An electrode on a lifting frame has to find its supply each time the frame comes down, with no plug to pull before rinsing. Design the contact it lands on. There are two in each instrument, so 800 a year.

Datum: the axis of an M3 terminal screw, at the deck's surface, z up. The contact sits on a nut face at z = 3.4, under the screw's head. A 3 mm plastic peg stands at y = -8, to stop it from turning. The electrode is a 3 mm rod along x, at y = 35.5. During a run its centre is at z = 7.4, and it reaches x = 6. It presses with only about 0.5 N, and small height errors must not break the circuit. The moving frame's edge passes at x = -8.

The circuit carries up to 400 V and 20 W. Buffer drips on the contact, and users wipe it with 70% ethanol.

With only 0.5 N to press it, the contact must be soft as a spring and stay free of oxide. I use a leaf of phosphor bronze, 0.3 mm thick and 10 mm wide, plated with 1 µm of gold.

The free length from the screw's head to the electrode is about 33 mm. There 0.5 N bends the leaf by 0.5 x 33³ / (3 x 110,000 x 0.0225) = 2.4 mm, so 0.2 mm of height error changes the force by less than a tenth. The stress at the clamp is 0.5 x 33 / 0.15 = 110 MPa, low for spring bronze.

The shape shown is the pressed one; the free leaf stands higher by that bend. A 2.2 mm crank brings its top to z = 5.9, the electrode's underside, and leaves room below. The end runs 3 mm past the electrode's centre. Two 3.2 mm holes take screw and peg. The blank is cut flat and bent to 1 mm inside radii.

CAD program (CadQuery, mm):

```python
"""Contact."""

from math import atan2, tan
import cadquery as cq

LEAF = 0.3
ELECTRODE_Y = 36.5
ELECTRODE_Z = 7.4
ELECTRODE_D = 3
CONTACT = (76, 1)
CONTACT_PEG = -8
CRANK = 5
LEAF_Z = 3.4

low, high = LEAF_Z + LEAF / 2, ELECTRODE_Z - (ELECTRODE_D + LEAF) / 2
start, end = CONTACT_PEG - 4, ELECTRODE_Y - CONTACT[1] + 3
r = 1  # inside radius of the bends
half = LEAF / 2
miter = half * tan(atan2(high - low, 4) / 2)

# corners of the leaf's two bends, in Y and Z
lower = [(CRANK + miter, low - half), (CRANK + 4 + miter, high - half)]
upper = [(CRANK - miter, low + half), (CRANK + 4 - miter, high + half)]

leaf = (
    cq.Workplane("YZ")
    .polyline(
        [(start, low - half), *lower, (end, high - half),
         (end, high + half), *upper[::-1], (start, low + half)]
    )
    .close()
    .extrude(5, both=True)
)
for (y, z), radius in [
    (upper[0], r),
    (lower[1], r),
    (lower[0], r + LEAF),
    (upper[1], r + LEAF),
]:
    leaf = leaf.edges(cq.selectors.NearestToPointSelector((0, y, z))).fillet(radius)

holes = (
    cq.Workplane("XY")
    .pushPoints([(0, 0), (0, CONTACT_PEG)])
    .circle(3.2 / 2)
    .extrude(ELECTRODE_Z)
)

result = leaf.cut(holes)
```
